Design the insulating body of a four-way blind-mate plug for a server fan. It rides loosely in a plastic holder and must find its socket unaided. Datum: plug axis, and the rear face of whatever the holder grips.
- Socket: 0.64 mm square pins, two rows of two at 2.54 mm, up to 0.4 mm off line. Its shroud takes a 6 x 7.6 mm nose that ends 12 mm in front of the datum, and has two key slots for 0.8 mm ribs, 1.9 mm apart between centres, on the top side.
- Holder: a slot 17 mm wide and 1.9 mm thick at its floor, which lies 5 mm below the axis. The wall behind the slot has an opening 7 mm wide, down to the same floor, for the plug's rear end. Jaws 5.1 mm apart have their undersides 4.3 mm above the axis.
- Contacts: 1.7 mm wide, 2.3 mm high, inserted from behind; a 0.8 mm wide lance hooks out by 0.58 mm, 11.8 mm from the crimp's rear end.
- UL 94 V-0, 3.2 A per contact, 100,000 a year.

PA6 V0 is tough enough for thin webs and snap edges, and injection moulding without slides suits the shape: cells are cored from behind, pin holes and lance slots from the nose.

A flange 16 mm wide and 1.6 mm thick leaves 0.5 mm each way in the holder's slot and takes push and pull. Each pin hole starts 1.9 mm wide, so it catches a pin up to 0.63 mm off centre, and narrows to 0.76 mm to aim it into the contact.

The cells are 2.04 mm wide at the rear and taper with 0.5° draft, which leaves webs of 0.5 to 0.7 mm. A ramp at each mouth lifts the lance, which then drops behind the end of a slot 3.6 mm from the nose.

Two ribs on top key the plug. They measure 2.7 mm over their outsides and pass freely between the jaws. A plug lying at the far end of its float starts up to 0.9 mm off line, more than the funnels catch, so the shroud must guide the nose first. The slot's play fore and aft, 0.3 mm at its floor and more above, also lets the 11.3 mm high flange tilt, which dips the nose's end by up to 0.4 mm more, to 1.3 mm off line. Chamfer and draft make the nose's end 0.5 mm a side smaller than the shroud's opening, which is 0.8 mm too little for that: on a square mouth the nose can land on the rim. A deeper chamfer can't make this up, as only 0.3 mm of wall is left beside the pin holes at the nose's end. So the socket's designer is asked for a lead-in of 1 mm a side at 45° all round the shroud's mouth, which with the nose's 0.5 mm takes a plug up to 1.5 mm off line. The pins must start behind this lead-in, where the nose is at most 0.5 mm off and the funnels catch them.

The model, in FreeCAD:

```python
"""Plug housing. The flange's back lies on z = 0 and the nose points up; the keying ribs are at +y."""

import math

import FreeCAD as App
import Part
from FreeCAD import Vector

DRAFT = 0.5
PITCH = 2.54
PLUG_W, PLUG_H, PLUG_L, NOSE_CHAMFER = 6, 7.6, 12, 0.4
FLANGE_W, FLANGE_T, FLANGE_LOW, FLANGE_HIGH = 16, 1.6, -4.5, 6.8
LANCE_SLOT, FUNNEL, FUNNEL_L = 3.6, 1.9, 0.8
REAR_L, REAR_H, THROAT = 3.8, 8.2, 0.76
CELL_W, CELL_H, CELL_OUT, CELL_END = 2.04, 2.6, 3, 8.8  # wide enough for the beams' tips to open round the pin
STRIP = 0.25
BEND_R = 0.2
CONTACT_W = 1.7
LANCE_W = CONTACT_W - 2 * (BEND_R + STRIP)


def tapered_block(width, height, length, taper=DRAFT):
    """A block centred on the z axis that stands on z = 0 and narrows upwards by the taper on each side."""
    x, y = width / 2, height / 2
    inset = length * math.tan(math.radians(taper))
    wedge = Part.makeWedge(-x, 0, -y, inset - y, inset - x, x, length, y, y - inset, x - inset)
    # a wedge narrows along y
    return wedge.rotated(Vector(0, 0, 0), Vector(1, 0, 0), 90)


def square(size, z):
    """A square wire centred on the z axis."""
    s = size / 2
    return Part.makePolygon([
        Vector(-s, -s, z),
        Vector(s, -s, z),
        Vector(s, s, z),
        Vector(-s, s, z),
        Vector(-s, -s, z),
    ])


def plug_cells():
    """The contacts' rooms, each with a ramp at its mouth that lifts the lance, and a shallow groove in which it slides."""
    cell = tapered_block(CELL_W, CELL_H, REAR_L + CELL_END)
    cells = []
    for x in (-PITCH / 2, PITCH / 2):
        for y in (CELL_H / 2 - CELL_OUT, CELL_OUT - CELL_H / 2):
            cells.append(cell.translated(Vector(x, y, -REAR_L)))
        side = x - LANCE_W / 2 - 0.1
        profile = Part.makePolygon([
            Vector(side, CELL_OUT - 0.3, -REAR_L),
            Vector(side, CELL_OUT + 0.5, -REAR_L),
            Vector(side, CELL_OUT + 0.12, 1 - REAR_L),
            Vector(side, CELL_OUT, CELL_END),
            Vector(side, CELL_OUT - 0.3, CELL_END),
            Vector(side, CELL_OUT - 0.3, -REAR_L),
        ])
        groove = Part.Face(profile).extrude(Vector(LANCE_W + 0.2, 0, 0))
        cells += [groove, groove.mirror(Vector(0, 0, 0), Vector(0, 1, 0))]
    return cells[0].multiFuse(cells[1:])


# each pin hole catches more than the plug floats, and narrows to less than the contact's mouth
funnel = Part.makeLoft(
    [square(THROAT, CELL_END), square(1.2, PLUG_L - FUNNEL_L), square(FUNNEL, PLUG_L)],
    True,  # solid
    True,  # ruled
)
funnels = [
    funnel.translated(Vector(x, y, 0))
    for x in (-PITCH / 2, PITCH / 2)
    for y in (-PITCH / 2, PITCH / 2)
]

flange = Part.makeBox(
    FLANGE_W, FLANGE_HIGH - FLANGE_LOW, FLANGE_T, Vector(-FLANGE_W / 2, FLANGE_LOW, 0)
)
flange = flange.makeFillet(0.8, [e for e in flange.Edges if e.BoundBox.ZLength > FLANGE_T / 2])
top = max(flange.Faces, key=lambda f: f.CenterOfMass.z)
flange = flange.makeFillet(0.4, top.Edges)

# the nose's chamfer is twice as long as it is deep
slope = math.tan(math.radians(DRAFT))
shoulder = PLUG_L - 2 * NOSE_CHAMFER
body = tapered_block(PLUG_W, PLUG_H, shoulder)
nose = tapered_block(
    PLUG_W - 2 * shoulder * slope,
    PLUG_H - 2 * shoulder * slope,
    2 * NOSE_CHAMFER,
    taper=math.degrees(math.atan(0.5 + slope)),
).translated(Vector(0, 0, shoulder))

rear = Part.makeBox(PLUG_W, REAR_H, REAR_L, Vector(-PLUG_W / 2, -REAR_H / 2, -REAR_L))
rear = rear.makeFillet(0.4, [e for e in rear.Edges if e.BoundBox.ZLength > REAR_L / 2])

rib = tapered_block(0.8, 1.4, 7)
ribs = [rib.translated(Vector(x, PLUG_H / 2 + 0.3, 0)) for x in (-0.95, 0.95)]

# slots whose ends catch the contacts' lances
slot = Part.makeBox(
    LANCE_W + 0.2, 1.4, LANCE_SLOT, Vector(-LANCE_W / 2 - 0.1, -0.7, PLUG_L - LANCE_SLOT)
)
slots = [
    slot.translated(Vector(x, y, 0))
    for x in (-PITCH / 2, PITCH / 2)
    for y in (0.3 - PLUG_H / 2, PLUG_H / 2 - 0.3)
]

result = (
    flange.multiFuse([body, nose, rear] + ribs)
    .cut(plug_cells())
    .cut(funnels)
    .cut(slots)
    .removeSplitter()
)
Part.show(result)
```
